- Safety catch: if a load wheel or its axle breaks, it holds the robot on its rail. In normal running it touches nothing.
- Datum: the rail's middle and underside; x outward, z up.
- Rail flange: x up to 40, z 0 to 8, with a thin web in the middle. Wheel wear lets the hook sink by a few millimetres.
- Fixing: two M5 screws into the end of a plate, at x 51, z −82 and −62.
- Two of the robot's four hooks also hold a sensor, 16 wide and 30 high, foot at z −36, by M3 screws at x 30, z −31 and −21.
- Load: 160 N, taken double because it comes suddenly.
- Left and right hands are both needed; 240 a year in all. Damp air.

I want one part for both hands and for hooks with and without a sensor. A flat plate does that: turned over, it is the other hand. It is laser-cut from 4 mm stainless 304. Every hook gets the sensor's tongue with two tapped M3 holes, whether used or not.

The upright is 19 mm wide and stands 3 mm outside the flange's edge. The arm reaches in to x 18, so it overlaps the flange by 22. It hangs 4 mm above the flange, which leaves room for wheel wear but keeps the drop short.

The worst case is contact at the arm's tip, 22 mm from the upright. The doubled 320 N then give 7,040 N mm on a section 4 × 13.4 mm, or 59 MPa, well inside what 304 stands. A drop of 4 mm can hit harder than that, so the catch is to be tested. Corners are rounded to 3 mm.

The part in CadQuery (millimetres):

```python
"""Catch hook, drawn flat: x runs outward from the rail's middle, y is the height, with the rail's underside at y 216, and z is the plate's thickness."""

import cadquery as cq

CLEAR = {2.5: 2.9, 3: 3.4, 4: 4.5, 5: 5.5, 6: 6.6, 8: 9}
RAIL_Z = 216
FLANGE = 8
FLAG_X = 30
FLAG_T = 3
BOGIE_W = 92
SIDE_T = 10
SIDE_X = BOGIE_W / 2
END_SCREWS = (134, 154)
END_T, HOOK_X, HOOK_GAP, HOOK_W = 4, 18, 4, 16
END_SWITCH, END_SWITCH_GAP, END_SWITCH_PITCH = (16, 12, 30), 3, 10  # width, thickness, height; from its face up to a flag; between its screws
END_SWITCH_Z = RAIL_Z - FLAG_T - END_SWITCH_GAP - END_SWITCH[2]
END_SWITCH_SCREWS = [END_SWITCH_PITCH * (k + 0.5) for k in (0, 1)]  # above its foot

END_HOLES = [(SIDE_X + SIDE_T / 2, z) for z in END_SCREWS]
HOOK_HOLES = [(FLAG_X, END_SWITCH_Z + z) for z in END_SWITCH_SCREWS]

low, arm, back = END_SCREWS[0] - 9, RAIL_Z + FLANGE + HOOK_GAP, SIDE_X + HOOK_W
inner, tip, tongue = SIDE_X - 3, FLAG_X - 6, END_SWITCH_Z + 2 * END_SWITCH_PITCH  # the tongue of the left hook carries an end switch
outline = [
    (inner, low),
    (back, low),
    (back, arm + HOOK_W),
    (HOOK_X, arm + HOOK_W - 6),
    (HOOK_X, arm),
    (inner, arm),
    (inner, tongue),
    (tip, tongue),
    (tip, END_SWITCH_Z),
    (inner, END_SWITCH_Z),
]

result = (
    cq.Workplane("XY")
    .polyline(outline)
    .close()
    .extrude(END_T)
    .edges("|Z")
    .fillet(3)
    .faces(">Z")
    .workplane(origin=(0, 0, END_T))
    .pushPoints(END_HOLES)
    .hole(CLEAR[5])
    .faces(">Z")
    .workplane(origin=(0, 0, END_T))
    .pushPoints(HOOK_HOLES)
    .hole(3)
)
```
